A carboy's tap has a wide outlet for hoses and bottles. For syringes and fine tubing, users want a small connection that they can remove by hand.

Measured inwards from the outlet's lower end:
- a 9° cone (to the axis), 13.1 mm wide at the end and 12 mm at 3.5 mm;
- then an M12 × 1 female thread up to 9 mm;
- the bore beyond is 11 mm.

The connection is a female luer slip to ISO 80369-7: 6 % taper, mouth 4.270 to 4.315 mm, at least 7.5 mm deep. Male parts with a lock collar must also push on. No drip at 10 kPa, no separate seal, finger torque around 0.15 N·m. Sample contact, and steam at 121 °C. Quantity: 20,000 a year.

With no separate seal allowed, the tip seals on the outlet's cone. It carries the same 9° cone under 4 mm of M12 × 1 thread, which draws the two together. The cone has to land before the head or the thread does. A cone just as wide as its seat, with the head 0.3 mm short of the outlet's end, fails when it's moulded narrow: 2 × 0.3 × tan 9° = 0.095 mm less than its seat uses the gap up, and the cone's 12 mm top meets the outlet's thread, about 11 mm wide inside, even sooner. Then the cone doesn't seat and the outlet can drip. Two PP mouldings held to ±0.1 mm can differ by 0.2 mm, so the tip's whole cone is 0.3 mm wider than its seat, 12.3 mm at the top. The head then stops 0.3 + 0.95 = 1.25 mm short of the outlet's end, because the cone lands 0.3 / (2 × tan 9°) = 0.95 mm lower, or 0.32 to 1.58 mm with the tolerances, which clears head and thread and leaves at least 4 − 1.58 = 2.4 mm of thread engaged.

PP bears steam and sample. In injection moulding the cavity unscrews while the grip flutes hold the piece, so neither thread nor cone gets a seam.

The luer is 4.3 mm at the mouth and 8 mm deep, ending at 4.3 − 0.06 × 8 = 3.8 mm. Its hub is 6.7 mm across, a 1.2 mm wall, and stands in a ring-shaped recess 10.8 mm wide and 5.5 mm deep, where a male's lock collar finds room. The bore above the throat opens to 8.4 mm. The head is 14.4 mm across, with 20 fine flutes for wet fingers.

The model, in OpenSCAD:

```openscad
// Luer tip. The outlet's female luer. It is screwed out for full flow, or for a hose.
// Z points up into the outlet, whose lower end lies at z = -25.

$fn = 96;
eps = 0.01;

TIP_Z = -29.45;
TIP_R = 7.2;
TIP_H = 3.2;
// fine grip flutes on the luer tip
KNURLS = 20;
KNURL_R = 0.8;
KNURL_DEPTH = 0.35;
TIP_D = 12;
TIP_TOP = -18.45;
TIP_THREAD = 4;
// the cone's top, 0.3 wider than the seat's, so that the cone lands before head and thread
CONE_D = 12.3;
MOUTH_ANGLE = 9;
// female luer, ISO 80369-7
LUER_D = 4.3;
LUER_TAPER = 0.06;
LUER_L = 8;
LUER_HUB = 6.7;
// room round the hub for a male's lock collar
HUB_L = 5.5;
HUB_ROOM = 10.8;
SEAT_R = 4.2;
MOUTH_Z = TIP_TOP - TIP_THREAD;

function unit(v) = v / norm(v);

// The points of an arc of radius r that rounds the corner p between a and b.
function arc(a, p, b, r, steps = 16) =
    let (
        u = unit(a - p),
        v = unit(b - p),
        half = acos(u * v) / 2,
        centre = p + unit(u + v) * r / sin(half),
        from = p + u * r / tan(half) - centre,
        start = atan2(from.y, from.x),
        sweep = (180 - 2 * half) * sign(u.y * v.x - u.x * v.y)
    )
    [for (i = [0 : steps]) centre + r * [cos(start + sweep * i / steps), sin(start + sweep * i / steps)]];

function xy(corner) = [corner.x, corner.y];

// A polygon; a third number rounds that corner.
module outline(corners) {
    n = len(corners);
    polygon([
        for (i = [0 : n - 1])
            each len(corners[i]) > 2
                ? arc(xy(corners[(i + n - 1) % n]), xy(corners[i]), xy(corners[(i + 1) % n]), corners[i][2])
                : [corners[i]]
    ]);
}

// The point at z of the cone in which the luer tip seals.
function mouth(z) = [CONE_D / 2 + (MOUTH_Z - z) * tan(MOUTH_ANGLE), z];

head = TIP_Z + TIP_H;
throat = (LUER_D - LUER_TAPER * LUER_L) / 2;

module tip() {
    difference() {
        rotate_extrude()
            outline([
                [LUER_D / 2, TIP_Z],
                [LUER_HUB / 2 - 0.1, TIP_Z],
                [LUER_HUB / 2, TIP_Z + HUB_L, 0.5],
                [HUB_ROOM / 2 - 0.1, TIP_Z + HUB_L, 0.8],
                [HUB_ROOM / 2, TIP_Z],
                [TIP_R, TIP_Z, 0.5],
                [TIP_R, head],
                mouth(head),
                mouth(MOUTH_Z),
                [TIP_D / 2, MOUTH_Z],
                [TIP_D / 2, TIP_TOP],
                [TIP_D / 2 - 0.8, TIP_TOP + 0.6],
                [SEAT_R, TIP_TOP + 0.6],
                [SEAT_R - 0.4, TIP_Z + LUER_L + 0.6, 0.8],
                [throat, TIP_Z + LUER_L]
            ]);

        for (i = [0 : KNURLS - 1])
            rotate([0, 0, (i + 0.5) * 360 / KNURLS])
                translate([TIP_R + KNURL_R - KNURL_DEPTH, 0, TIP_Z - eps])
                    cylinder(r = KNURL_R, h = TIP_H + 2 * eps);
    }
}

tip();
```
